Inside a vacuum drying oven, heated shelves rest on small supports on the chamber's side walls and back wall. One design is to serve both places.

- Datum: wall face and underside of shelf.
- Each support hangs on an M5 stud, 8 mm long, that stands in the wall 18 mm below the shelf. The stud's foot is 6.5 mm across and 1 mm high.
- At the back, an M4 stud points down from the shelf, 34 mm from the wall. It arrives horizontally from the front as the shelf is pushed in, and takes a nut from below.
- At the sides, the shelf's flat underside begins 10 mm from the wall, and a heater plate under it begins at 45 mm.
- Load with a tray of 200 N: about 73 N at a front support, and about 135 N while the tray slides in.
- Up to 200 °C; wiped with water and 70% ethanol.
- 10,000 a year, ten to an oven.

An angle folded from 2 mm 304 sheet does this with one bend. It is laser-cut, tumbled and passivated, and stands the heat and the wiping.

The arm is 24 mm wide and reaches 42 mm from the wall, 3 mm short of the heater plate. A slot, 6 mm wide and 14 mm deep, opens at its tip: the shelf's M4 stud slides in there, with 4 mm to spare behind it. On the side walls the slot stays empty.

The leg is 26 mm high. Its 7 mm hole passes over the stud's 6.5 mm foot, so the leg lies flat on the wall.

Strength is the open point. With 73 N at the very tip, the leg sees 73 x 41 over 24 x 2²/6, or 187 MPa, beside the fold, and 264 MPa across the hole. Both pass the yield of 304, which is only about 130 MPa at 200 °C, and a tray's 135 N there would pass it by far. As the arm gives, the load moves toward the wall: at 10 mm, 135 N makes only about 107 MPa. A load test at 200 °C must confirm this.

The model, in build123d:

```python
"""Shelf bracket."""

from build123d import *

WALL = 2
BRACKET, BRACKET_DROP, BRACKET_W, BRACKET_STUD, BRACKET_SLOT = 42, 26, 24, 18, (6, 14)
DOWN = (Align.CENTER, Align.CENTER, Align.MAX)
CUT = Mode.SUBTRACT


def facing(z_dir, x_dir):
    return lambda x=0, y=0, z=0: Plane((x, y, z), x_dir, z_dir).location


rear = facing((0, 1, 0), (-1, 0, 0))
up = facing((0, 0, 1), (1, 0, 0))


def flange(length, depth, t, r, wing=0):
    """A flange that leaves the sheet along the x axis and folds down. Its wings close a corner."""
    with BuildPart() as part:
        with BuildSketch(Plane.YZ):
            with Locations((0, -r - t)):
                Circle(r + t)
                Circle(r, mode=CUT)
                Rectangle(r + t, r + t, align=Align.MIN, mode=Mode.INTERSECT)
        extrude(amount=length / 2, both=True)
        with Locations((0, r + t / 2, -r - t)):
            Box(length + 2 * wing, t, depth - r - t, align=DOWN)
    return part.part


def cut(plane, points, d, depth=20):
    """Holes through one wall, at points of the plane that lies on it."""
    with Locations(*[plane * Pos(*p) for p in points]):
        Cylinder(d / 2, depth, mode=CUT)


with BuildPart() as bracket:
    with Locations((0, -2 * WALL)):
        Box(BRACKET_W, BRACKET - 2 * WALL, WALL, align=(Align.CENTER, Align.MAX, Align.MAX))
        add(flange(BRACKET_W, BRACKET_DROP, WALL, WALL))
    fillet(bracket.edges().filter_by(Axis.Y).group_by(Axis.Z)[0], 3)
    cut(rear(), [(0, -BRACKET_STUD)], 7)
    with BuildSketch(up(0, -BRACKET)):  # the shelf's stud slides in
        SlotOverall(2 * BRACKET_SLOT[1], BRACKET_SLOT[0], rotation=90)
    extrude(amount=-WALL, mode=CUT)

result = bracket.part
```
